Under an enrober's wire belt, three thin blades swing up to dam or wipe the chocolate. Each needs a shaft that turns by finger and stays where it is put. Distances run from the rear side plate's inner face.
- The side plates are 6 mm thick, 336 mm apart inside, with 6.1 mm holes.
- The blade is 1.5 mm sheet and runs along the shaft.
- A finger lever of 4 mm rod, 54 mm long, stands at 332 mm. It leans 24 degrees from upright when the blade is in its working position.
- Holding torque: 200 N mm or more, from disc springs that press 290 N. A 1.6 mm nylon ring lies inside the rear plate. Outside it are a 1.6 mm washer, the springs at 1.8 mm and an M6 lock nut 7 mm high.
- Another machine part begins 14 mm outside the rear plate.
- The belt's hooks pass 9 mm above the axis.
- Wet with chocolate, washed daily. 120 a year.

The shaft is its own friction brake. I turn it from 10 mm bright bar in stainless 304, with a 6 mm journal at each end for the plates' 6.1 mm holes.

The rear journal ends in an M6 thread. Its nut draws the rod's shoulder onto the nylon ring, so the rear plate is gripped from both sides. The shoulder slips on the ring at a mean radius of 4.1 mm; the nut's side slips first at the inner edges of the springs, whose bore is 6.2 mm, so at 3.1 mm. With 290 N and a friction of 0.1, that holds about 210 N mm, just over the 200 asked, or 3.9 N at the lever's end. The front shoulder stops 0.3 mm short of its plate, so the springs never pull the two plates together.

The threaded end stands 11 mm out of the rear plate. Washer, springs and nut need 10.4 mm, and 3 mm stay free behind it.

Between the journals the full 10 mm gives the blade a stiff edge to be welded to, and clears the hooks by 4 mm. A 4 mm cross hole, turned by 24 degrees, takes the lever.

The part in FreeCAD (millimetres):

```python
"""Blade rod. Its rear journal is threaded for the nut that draws the shoulder onto the friction ring: 290 N hold it with 200 N mm or more."""

import FreeCAD as App
import Part
from FreeCAD import Vector

MID_X = 430
INNER_W, PLATE_T = 336, 6
REAR_IN, FRONT_IN = MID_X - INNER_W / 2, MID_X + INNER_W / 2
BLADE_LEAN = 24
LEVER_D = 4
BLADE_ROD_D = 10
BLADE_SEAT = 6.1
BLADE_STUD_L = 11
FRICTION_GAP = 1.6
LEVER_X = FRONT_IN - 4


def rod(d, start, end):
    return Part.makeCylinder(d / 2, end - start, Vector(0, 0, start))


END_PLAY = 0.3

journal, start = BLADE_SEAT - 0.1, -PLATE_T - BLADE_STUD_L
tip = Part.makeCone(journal / 2 - 0.7, journal / 2, 0.7, Vector(0, 0, start))
bar = tip.multiFuse([
    rod(journal, start + 0.7, INNER_W + PLATE_T),
    rod(BLADE_ROD_D, FRICTION_GAP, INNER_W - END_PLAY),
]).removeSplitter()

bore = Part.makeCylinder(LEVER_D / 2, 2 * BLADE_ROD_D, Vector(0, -BLADE_ROD_D, LEVER_X - REAR_IN), Vector(0, 1, 0))
bore.rotate(Vector(0, 0, 0), Vector(0, 0, 1), -BLADE_LEAN)

result = bar.cut(bore)
Part.show(result)
```
